In a hydraulic concrete crusher, each of two cylinders swings on a 50 mm pin held by a front and a rear plate. The cylinder loads the pin with 322 kN, which the plates carry; this part only has to keep the pin from sliding out or turning. The pin's tail stands 26 mm out of the rear plate and has a 9 mm cross-hole, centred 12 mm from the plate's face, for an M8 × 80 bolt with a lock nut. Falling concrete hits this side of the tool. The order is for 300 a year.

A short ring round the pin's tail, cross-bolted through both, stops sliding and turning with one screw. It also shields the tail from rubble.

The ring is turned from S355 tube, because it is welded to the plate. It is then bored to 50 mm in line with the plates, so that welding can't push it off the pin's axis, and cross-drilled.

It is 24 mm long, which puts the 9 mm hole in the middle with 7.5 mm of steel to each side and leaves 2 mm of the pin showing. The outside is 66 mm, so the wall is 8 mm. The M8 × 80 bolt spans it with 14 mm left for the lock nut. The edges have 1 mm chamfers.

The part in CadQuery (millimetres):

```python
"""Corner boss. On the rear plate; its cross bolt keeps the corner pin from sliding and turning."""

import cadquery as cq

CLEAR = {3: 3.4, 4: 4.5, 5: 5.5, 6: 6.6, 8: 9, 10: 11, 12: 13.5, 16: 17.5}
CORNER_PIN_D = 50
CORNER_BOSS = (66, 24)


def spacer(bore, outside, length):
    """A ring whose four edges are chamfered."""
    ring = cq.Workplane("XY").circle(outside / 2).circle(bore / 2).extrude(length)
    return ring.faces("|Z").edges().chamfer(1)


blank, (outside, length) = spacer(CORNER_PIN_D, *CORNER_BOSS), CORNER_BOSS
cross_hole = cq.Workplane("YZ", origin=(0, 0, length / 2)).circle(CLEAR[8] / 2).extrude(outside, both=True)
boss = blank.cut(cross_hole)

result = boss
```
